This part joins shoulder and elbow of a 5 kg robot; 800 a year. Datum: the shoulder gearbox's output face, outward, and the line to the elbow. Angles start in that line's direction and run anticlockwise, seen from the outer side.

- Shoulder output: 132 mm across, M8 threads, 15 on radius 54 (at 0, ±19 and ±38°, and again every 120°) and six on radius 36 (at ±15°, and again every 120°); peak 1,450 N m.
- Elbow output: 600 along, 14 further out, 100 across, 12 M6 threads on radius 38 (at ±11 and ±33°, and again every 120°); peak 500 N m.
- Each output has a 6 mm dowel hole at 60° (on radius 54 at the shoulder, 38 at the elbow), a face O-ring of 54 bore, and takes oil through its centre.
- Bought buffers (20 x 15, stud M6) end both travels. Their free ends stand 77 mm either side of the line at 160 along and 9 out, and 45 at 517 along and 16 out.
- The shoulder's M8 zeroing gauge seats 41 out, 115 from the shoulder axis, 108° from the line. The elbow's gauge needs a V-notch 6 out, at 517.
- A 42 mm conduit runs along the outer side. Its two bought clamps, 22 x 70 mm at the foot, sit 104 out at 300 and 358 along; each has two M5 screws, 54 apart across the line.
- The arm needs protective earth: a wire's lug under an M5 screw, on bare metal on the outer side, 250 along.

Coolant mist. Its weight loads the shoulder motor: stay under 15 kg.

A hollow A356 sand casting suits this shape, weight and number. Its sides have 6° of draft, and its ends are 172 and 120 mm wide at the parting. Without draft the end faces of the buffer bosses, 23 and 25 mm high, would tear the mould. So they are cast with 3° of it and at least 3 mm of stock, and are milled flat at 62 and 30 mm from the line, from the gearboxes' side. The cutter stops clear of the arm's inner face, and leaves a low ledge beside each buffer.

The room inside runs from 104 to 524 mm along the arm. Inner face and outer floor are 8 mm thick. The flanks are 13 mm at the parting, so that they feed the corners as the metal freezes. Counting only the flanks, 10 x 80 mm at 58 mm from the middle, the shoulder's peak torque gives about 17 MPa. Two necks carry the core through the outer floor, and 32 mm plugs close them.

Both gearbox seats are 3 mm deep and are milled from the same side, so one clamping keeps the axes parallel. The screws enter from round recesses on the outer side. In the middle of each recess an M10 plug closes the oil room.

Bosses carry the buffers, and the elbow's boss also has the notch. An ear carries the gauge. A faced pad in a shallow trough takes the conduit's clamps, and a smaller face near it the earth lug. The floor is 6.5 mm thick there, and the lug's M5 thread, 9.5 mm deep, would open the room to the mist. So a boss 10 mm high stands on the floor inside the room, and the hole ends blind, 3.8 mm short of the boss's top.

The part in build123d (millimetres):

```python
"""Link arm. The origin lies on the shoulder's axis, 92 mm inward of its gearbox's output face; +X runs to the elbow, and -Y outward. A2 is the shoulder, A3 the elbow."""

import math
from functools import cache
from typing import NamedTuple
from build123d import *

LINK_L = 600
STOCK, DRAFT = 3, 1.5  # on the machined faces of castings; degrees
LEAD_IN = 0.5
PITCH = {3: 0.5, 4: 0.7, 5: 0.8, 6: 1, 8: 1.25, 10: 1.5, 12: 1.75, 16: 2}
CLEAR = {3: 3.4, 4: 4.5, 5: 5.5, 6: 6.6, 8: 9, 10: 11, 16: 17.5}
SINK = {3: 6.5, 4: 8, 5: 10, 6: 11, 8: 15, 10: 18}
POINT, JIG_POINT, MOUTH = 140, 118, 4.5  # degrees of a drill's point on the mill and on the drill press; the face round a seat that lies deep


class Reducer(NamedTuple):
    """A gear unit, from its output face back: proud, then the flange of its case, then its pilot."""
    across: float
    proud: float
    flange: float
    pilot: float
    back: float
    circle: float
    count: int
    screw: int
    neck: float
    output: float
    taps: tuple  # (radius, angles) of each ring of tapped holes in the output
    tap: int
    bore: float
    ratio: int


def threefold(*angles):
    return tuple(a + 120 * k for k in range(3) for a in angles)


BIG_GEAR = Reducer(186, 8, 18, 150, 42, 170, 16, 8, 150, 132, ((54, threefold(-38, -19, 0, 19, 38)), (36, threefold(-15, 15))), 8, 40, 121)
ELBOW_GEAR = Reducer(140, 8, 16, 110, 38, 126, 16, 6, 112, 100, ((38, threefold(-33, -11, 11, 33)),), 6, 34, 107)
OUTPUT_SEAT = 3  # how deep a casting takes a reducer's output
DOWEL = 6
DOWEL_L = 16
DOWEL_AT = 60
GAUGE = 8
LONG_GAUGE = 27
GAUGE_SEAT = 20
NOTCH_W = 2
BUFFER_STUD = 6
BUFFER_STUD_L = 10
LUG_SEAT = 24
A2_Y = -92  # the reducer's output face
A2_GAUGE_R, A2_GAUGE_AT, A2_NOTCH_Y = 115, 108, -106  # the gauge lies so many degrees from the link arm
HUB_R, TIP_R, WAIST_R, LINK_PARTING, LINK_DRAFT = 86, 60, 5500, -134, 6
LINK_INNER, CROWN = (-108, -124), ((-92, -156), (270, -202), (666, -151))
LINK_WALL, LINK_EDGES, CAVITY = 8, (6, 8), (104, 524)  # the radii of the outer and the inner edge
LINK_FLANK = 13  # the two side walls at the parting, thick enough to feed the corners along them as the casting freezes
SCOOP_Y, SCOOP_W, SCOOP, SCOOP_SLOPE, SCOOP_R = -172, 50, (50, 560), 40, 16
RECESS_Y, RECESS_R, RECESS_SLOPE, PLUG_BOSS = -135, (67, 47), 5, (50, 44)
OIL_FLOOR = -122  # the floor of the oil room behind each plug
A3_Y = -106  # the reducer's output face
LINK_BUFFERS, BUFFER_BOSS_R = ((160, -101, 62), (517, -108, 30)), 11.5  # x, y and half the length of each boss
BUFFER_DRAFT, BUFFER_FACE = 3, 10.5  # degrees on the bosses' cast ends; how far outward of a buffer's middle these are milled, clear of the inner face
LINK_EAR, A3_NOTCH_Y, LINK_EARTH = (70, 62, A2_GAUGE_R, 16), -98, (250, 0)  # the ear for the gauge of A2
LINK_CLAMPS, LINK_PAD_Y, CORE_HOLES, CORE_PLUG_D = (300, 358), -196, (196, 452), 32  # the two plugged holes carry the core
CLAMP_W = 22
CLAMP_L = 70
CLAMP_PITCH = 54
WAYS = {"+X": (1, 0, 0), "-X": (-1, 0, 0), "+Y": (0, 1, 0), "-Y": (0, -1, 0), "+Z": (0, 0, 1), "-Z": (0, 0, -1)}


def polar(radius, angles, about=(0, 0)):
    return [(about[0] + radius * math.cos(math.radians(a)), about[1] + radius * math.sin(math.radians(a))) for a in angles]


def on(way, level, spots=((0, 0),)):
    """Planes that look along way at that level; a spot gives the two other coordinates in the order x, y, z."""
    k = "XYZ".index(way[1])
    return [Plane((*spot[:k], level, *spot[k:]), x_dir=(0, 1, 0) if k == 0 else (1, 0, 0), z_dir=WAYS[way]) for spot in spots]


def side_view(y):
    """A sketch plane at y on which (u, v) is (x, z); it looks along -Y."""
    return Plane.XZ.offset(-y)


def tan(degrees):
    return math.tan(math.radians(degrees))


class Cut(NamedTuple):
    """Round features of one size. Their planes look out of the metal; over is the metal above them that goes too, core the hole that is there already.
    kind: "face" or "pocket" (milled), "seat" (H7, with a lead-in), "sink" (flat-bottomed), "countersink" (90 degrees), "notch" (a countersink drawn along the plane's x, so far as depth),
    "drill", "ream" or "tap" (depth is the thread's)."""
    name: str
    kind: str
    at: list
    d: float
    depth: float = 0
    over: float = 0
    core: float = 0
    point: float = POINT
    lead: tuple = (LEAD_IN, LEAD_IN)

    @property
    def drilled(self):
        """Diameter and full depth of the drill."""
        if self.kind == "tap":
            return round(self.d - PITCH[self.d] + 0.01, 1), self.depth + 3 * PITCH[self.d]
        return (round(self.d - (0.2 if self.d < 13 else 0.5), 1), self.depth + (2 if self.point == POINT else 0.5)) if self.kind == "ream" else (self.d, self.depth)

    def shape(self):
        r, top = self.d / 2, self.over + 0.01
        if self.kind == "notch":
            vee = Face(Wire.make_polygon([(-self.depth / 2, y, z) for y, z in ((0, -r), (r + top, top), (-r - top, top))]))
            return Solid.extrude(vee, (self.depth, 0, 0)).fuse(*(Pos(s * self.depth / 2, 0, -r) * Solid.make_cone(0, r + top, r + top) for s in (-1, 1)))
        mouth = [(r + MOUTH, top), (r + MOUTH, 0)] if self.over else [(r + self.lead[0], top)]
        wall = [*mouth, (r + self.lead[0], 0), (r, -self.lead[1])] if self.kind == "seat" else [(r, top)]
        wall.append((r, -self.depth))
        if self.kind == "countersink":
            wall.append((0, -r))
        elif self.kind in ("drill", "tap", "ream"):
            d, deep = self.drilled
            wall += [(d / 2, -self.depth), (d / 2, -deep)] * (self.kind != "drill") + [(0, -deep - d / 2 / tan(self.point / 2))]
        else:
            wall.append((0, -self.depth))
        return Solid.revolve(Face(Wire.make_polygon([(x, 0, z) for x, z in [(0, top), *wall]])), 360, Axis.Z)


def machine(cuts):
    """Takes the features out of the part that is being built."""
    for cut in cuts:
        tool = cut.shape()
        add([plane * tool for plane in cut.at], mode=Mode.SUBTRACT)


def notch(at, length):
    return Cut("notch", "notch", at, NOTCH_W, length, over=1)


def turned(profile, plane=Plane.XY, mode=Mode.ADD):
    """Revolves a closed profile of (radius, height) about the plane's z."""
    revolve(Face(Wire.make_polygon([plane.from_local_coords((r, 0, z)) for r, z in profile])), Axis(plane.origin, plane.z_dir), mode=mode)


def stepped(*steps):
    """The profile of a solid of (diameter, from, to) steps."""
    return [(0, steps[0][1]), *((d / 2, z) for d, a, b in steps for z in (a, b)), (0, steps[-1][2])]


def tangent(centre, radius, point, side):
    """Where a line from the point touches the circle."""
    dx, dy = point[0] - centre[0], point[1] - centre[1]
    return polar(radius, [math.degrees(math.atan2(dy, dx) + side * math.acos(radius / math.hypot(dx, dy)))], centre)[0]


def output_spots(gear, about=(0, 0)):
    return [spot for radius, angles in gear.taps for spot in polar(radius, angles, about)]


def dowel_spot(gear, about=(0, 0), turn=1):
    return polar(gear.taps[0][0], [turn * DOWEL_AT], about)


def drafted(sketch, ahead, behind, draft=DRAFT):
    """Extrudes a sketch that lies in the parting both ways, with draft."""
    for amount in (ahead, -behind):
        if amount:
            extrude(sketch, amount, taper=draft)


def ear_outline(y, root, width, tip, radius):
    """A tab on the z axis, from its width at the root to the middle of its round tip."""
    way = 1 if tip > root else -1
    a, b = (tangent((0, tip), radius, (s * width / 2, root), s * way) for s in (-1, 1))
    with BuildSketch(side_view(y)) as outline:
        with BuildLine():
            ThreePointArc(a, (0, tip + way * radius), b)
            Polyline(b, (width / 2, root), (-width / 2, root), a)
        make_face()
    return outline.sketch


LINK_ENDS = (("A2", BIG_GEAR, (0, 0), A2_Y), ("A3", ELBOW_GEAR, (LINK_L, 0), A3_Y))
SCREW_SEAT, EAR_T = 3, (4, 22)  # the spot faces in the two recesses; the ear, outward and inward from the parting
A2_GAUGE = on("-Y", A2_NOTCH_Y - LONG_GAUGE, polar(A2_GAUGE_R, [A2_GAUGE_AT]))
LINK_CUTS = [cut for axis, gear, at, y in LINK_ENDS for cut in (
    Cut(f"{axis} face", "face", on("+Y", y + OUTPUT_SEAT, [at]), gear.output + 24, over=STOCK),
    Cut(f"{axis} output seat", "seat", on("+Y", y + OUTPUT_SEAT, [at]), gear.output, OUTPUT_SEAT),
    Cut(f"{axis} dowel", "ream", on("+Y", y, dowel_spot(gear, at)), DOWEL, DOWEL_L / 2),
    Cut(f"{axis} output screws", "drill", on("+Y", y, output_spots(gear, at)), CLEAR[gear.tap], y - RECESS_Y + 1),
    Cut(f"{axis} spot faces", "sink", on("-Y", RECESS_Y + SCREW_SEAT, output_spots(gear, at)), SINK[gear.tap], over=SCREW_SEAT + 4),
    Cut(f"{axis} plug face", "sink", on("-Y", RECESS_Y - 1, [at]), 16, over=4),
    Cut(f"{axis} oil plug", "tap", on("-Y", RECESS_Y - 1, [at]), 10, OIL_FLOOR - RECESS_Y + 5),
)] + [
    Cut("notch face", "face", on("+Y", A3_NOTCH_Y, [(LINK_BUFFERS[1][0], 0)]), 2 * LINK_BUFFERS[1][2] + 6, over=STOCK),
    notch(on("+Y", A3_NOTCH_Y, [(LINK_BUFFERS[1][0], 0)]), 16),
    Cut("gauge face", "sink", A2_GAUGE, GAUGE_SEAT, over=6),
    Cut("gauge", "tap", A2_GAUGE, GAUGE, EAR_T[1] + 2, point=JIG_POINT),
    Cut("earth face", "sink", on("-Y", SCOOP_Y + 1.5, [LINK_EARTH]), LUG_SEAT, over=2),
    Cut("earth screw", "tap", on("-Y", SCOOP_Y + 1.5, [LINK_EARTH]), 5, LINK_WALL + 1.5),
    Cut("clamp pad", "face", on("-Y", LINK_PAD_Y, [(x, 0) for x in LINK_CLAMPS]), 78, over=8),
    Cut("clamp screws", "tap", on("-Y", LINK_PAD_Y, [(x, s * CLAMP_PITCH / 2) for x in LINK_CLAMPS for s in (-1, 1)]), 5, 12),
    Cut("core plugs", "seat", on("-Y", SCOOP_Y, [(x, 0) for x in CORE_HOLES]), CORE_PLUG_D, 6, core=CORE_PLUG_D - 4),
    Cut("buffers", "tap", [on(way, s * half, [(x, y)])[0] for x, y, half in LINK_BUFFERS for way, s in (("+Z", 1), ("-Z", -1))], BUFFER_STUD, BUFFER_STUD_L + 2, point=JIG_POINT),
]


def link_outline(y, inset=0):
    """Two round ends, joined by shallow hollow arcs."""
    near, far = WAIST_R + HUB_R, WAIST_R + TIP_R
    x = (near**2 - far**2 + LINK_L**2) / (2 * LINK_L)
    centre = Vector(x, math.sqrt(near**2 - x**2))
    a, b = centre.normalized() * (HUB_R - inset), Vector(LINK_L, 0) + (centre - (LINK_L, 0)).normalized() * (TIP_R - inset)
    with BuildSketch(side_view(y)) as outline:
        with BuildLine():
            RadiusArc(a, b, -WAIST_R - inset)
            mirror(about=Plane.XZ)
            ThreePointArc(a, (inset - HUB_R, 0), (a.X, -a.Y))
            ThreePointArc(b, (LINK_L + TIP_R - inset, 0), (b.X, -b.Y))
        make_face()
    return outline.sketch


def link_inner(x):
    """The y of the flat inner face, which leans away toward the elbow."""
    return LINK_INNER[0] + (LINK_INNER[1] - LINK_INNER[0]) * x / LINK_L


@cache
def link_form():
    """The link arm's outside as it is cast."""
    with BuildPart() as form:
        drafted(link_outline(LINK_PARTING), 80, 40, LINK_DRAFT)
        with BuildSketch():
            with BuildLine():
                ThreePointArc(*CROWN)
                Polyline(CROWN[2], *((x, link_inner(x)) for x in (CROWN[2][0], CROWN[0][0])), CROWN[0])
            make_face()
        extrude(amount=2 * HUB_R, both=True, mode=Mode.INTERSECT)
        for side, radius in zip((-1, 1), LINK_EDGES):
            fillet(form.faces().sort_by(Axis.Y)[0 if side < 0 else -1].edges(), radius)
        drafted(ear_outline(LINK_PARTING, *LINK_EAR).rotate(Axis.Y, 90 - A2_GAUGE_AT), *EAR_T, 3)
        with BuildPart(mode=Mode.SUBTRACT) as scoop:
            with BuildSketch(side_view(SCOOP_Y)), Locations((sum(SCOOP) / 2, 0)):
                SlotOverall(SCOOP[1] - SCOOP[0], SCOOP_W)
            extrude(amount=34, taper=-SCOOP_SLOPE)
            fillet(scoop.faces().sort_by(Axis.Y)[-1].edges(), SCOOP_R)
        with BuildSketch(side_view(SCOOP_Y + 2)), Locations((sum(LINK_CLAMPS) / 2, 0)):
            RectangleRounded(LINK_CLAMPS[1] - LINK_CLAMPS[0] + CLAMP_W + 8, CLAMP_L + 4, 8)
        extrude(amount=SCOOP_Y + 2 - LINK_PAD_Y + STOCK, taper=5)
        for (_, gear, at, y), recess, boss in zip(LINK_ENDS, RECESS_R, PLUG_BOSS):
            hub, face = gear.output / 2 + 5, y + OUTPUT_SEAT + STOCK
            turned([(0, LINK_PARTING), (hub + 2, LINK_PARTING), (hub, face), (0, face)], on("+Y", 0, [at])[0])
            turned([(0, OIL_FLOOR), (boss / 2 - 8, OIL_FLOOR), (boss / 2 - 4, OIL_FLOOR + 4), (boss / 2, face + 1), (0, face + 1)], on("+Y", 0, [at])[0], Mode.SUBTRACT)
            turned([(0, RECESS_Y - 4), (boss / 2 - 1, RECESS_Y - 4), (boss / 2, RECESS_Y), (recess - 3, RECESS_Y), (recess, RECESS_Y - 3), (recess + 77 * tan(RECESS_SLOPE), RECESS_Y - 80), (0, RECESS_Y - 80)], on("+Y", 0, [at])[0], Mode.SUBTRACT)
        for x, y, half in LINK_BUFFERS:
            with BuildPart():
                with BuildSketch():
                    with BuildLine():
                        a, b = polar(BUFFER_BOSS_R, (12, 168), (x, y))
                        ThreePointArc(a, (x, y + BUFFER_BOSS_R), b)
                        Polyline(b, (x - 20, link_inner(x) - 9), (x + 20, link_inner(x) - 9), a)
                    make_face()
                extrude(amount=half + 4 * STOCK, both=True)
                with BuildSketch(Plane.YZ):  # its ends have stock and draft
                    ends = [(y + v, half + STOCK + (BUFFER_BOSS_R - v) * tan(BUFFER_DRAFT)) for v in (-30, 20)]
                    Polygon(*ends, *((v, -z) for v, z in ends[::-1]), align=None)
                extrude(amount=LINK_L, both=True, mode=Mode.INTERSECT)
    return form.part


@cache
def link_core():
    """The room inside, with the two necks that carry its core through the floor of the scoop."""
    with BuildPart() as core:
        extrude(link_outline(LINK_INNER[0], LINK_FLANK), 80)
        with BuildSketch():
            Polygon(*((x, SCOOP_Y + LINK_WALL) for x in CAVITY), *((x, link_inner(x) - LINK_WALL) for x in CAVITY[::-1]), align=None)
        extrude(amount=2 * HUB_R, both=True, mode=Mode.INTERSECT)
        fillet(core.edges(), 6)
        for plane in on("-Y", SCOOP_Y, [(x, 0) for x in CORE_HOLES]):
            turned(stepped((CORE_PLUG_D - 4, -LINK_WALL - 2, 0)), plane)
        # A boss on the room's floor, in which the earth screw's hole ends blind
        turned([(0, -LINK_WALL - 10), (7, -LINK_WALL - 10), (8, -LINK_WALL - 2), (11, 1 - LINK_WALL), (0, 1 - LINK_WALL)], on("-Y", SCOOP_Y, [LINK_EARTH])[0], Mode.SUBTRACT)
    return core.part


@cache
def make_link_arm():
    with BuildPart() as link:
        add(link_form())
        add(link_core(), mode=Mode.SUBTRACT)
        with Locations(*((x, y - BUFFER_FACE, s * (half + STOCK)) for x, y, half in LINK_BUFFERS for s in (-1, 1))):  # the milled ends of the buffers' bosses
            Box(40, 30, 2 * STOCK, align=(Align.CENTER, Align.MIN, Align.CENTER), mode=Mode.SUBTRACT)
        machine(LINK_CUTS)
    return link.part


result = make_link_arm()
```
